- Carries one phase along a switchgear cabinet, past four columns of apparatus. There are two three-phase buses, so six conductors per product and 600 a year.
- Column centres lie at 0, 365, 730 and 1,095 mm. Phases 1, 2 and 3 connect at -110, 0 and +110 from each centre.
- At those points M12 bolts pass through into insulators. One bus has no insulator in the second column.
- On the other bus, a cable terminal in the third column has a second M12 bolt, 40 mm left of its first. A nut behind the conductor can't be reached.
- Neighbouring phases run parallel at 90 mm pitch.
- 903 A continuous at 480 V; 80 kA peak in a fault. Indoors, up to 40 °C.
- Free length: 200 mm beyond the outer column centres.

Six conductors differ only in which phase and which bus they serve. I drill every bar for all three phases, so one part fits all six places.

It is 60 x 10 ETP copper, sawn to 1,355 mm, drilled in a jig and tinned for the bolted joints. Twelve 13.5 mm holes take the M12 bolts, the outer ones 20 mm from the ends. At a hole 465 mm² remain, which gives 1.9 A/mm².

Three M12 threads lie 40 mm left of the third column's holes. They take the cable terminal's second bolt without a nut behind, whichever phase the bar serves.

The 60 mm width lies in the plane of the bus, because fault forces act there. At 90 mm pitch, 80 kA gives 14 kN/m. Over the longest span, 730 mm, the moment is at most 0.95 kN m, or 160 MPa. A short-circuit test must confirm this. The bars keep 30 mm of air between their edges.

CAD program (FreeCAD, mm):

```python
"""Main bus bar. x = 0 is the middle of the cabinet's width, 548 mm right of the first column's centre."""

import FreeCAD as App
import Part
from FreeCAD import Vector

WIDTH_A = 1626
MID_A = WIDTH_A / 2
CLEAR = {4: 4.5, 5: 5.5, 6: 6.6, 8: 9, 10: 11, 12: 13.5, 16: 17.5, 24: 26}  # ISO 273 medium holes
BAR_W = 60
BAR_T = 10
BAR_END = 20
BAR_NEXT = 40
POLE_PITCH = 110
BACKFEED_Y, INPUT_Y, OUTPUT_Y, BYPASS_Y = COLUMNS = (265, 630, 995, 1360)


def poles(middle, pitch=POLE_PITCH):
    return [middle - pitch, middle, middle + pitch]


def block(x0, x1, y0, y1, z0, z1):
    return Part.makeBox(x1 - x0, y1 - y0, z1 - z0, Vector(x0, y0, z0))


def holes(points, d, z0, z1):
    return [Part.makeCylinder(d / 2, z1 - z0, Vector(x, y, z0)) for x, y in points]


large = [y - MID_A for c in COLUMNS for y in poles(c)]
threads = poles(OUTPUT_Y - BAR_NEXT - MID_A)

ends = [x + s * BAR_END for x in large + threads for s in (-1, 1)]
bar = block(min(ends), max(ends), -BAR_W / 2, BAR_W / 2, 0, BAR_T)
for row, d in ((large, CLEAR[12]), (threads, 12)):
    bar = bar.cut(holes([(x, 0) for x in row], d, 0, BAR_T))

result = bar
Part.show(result)
```
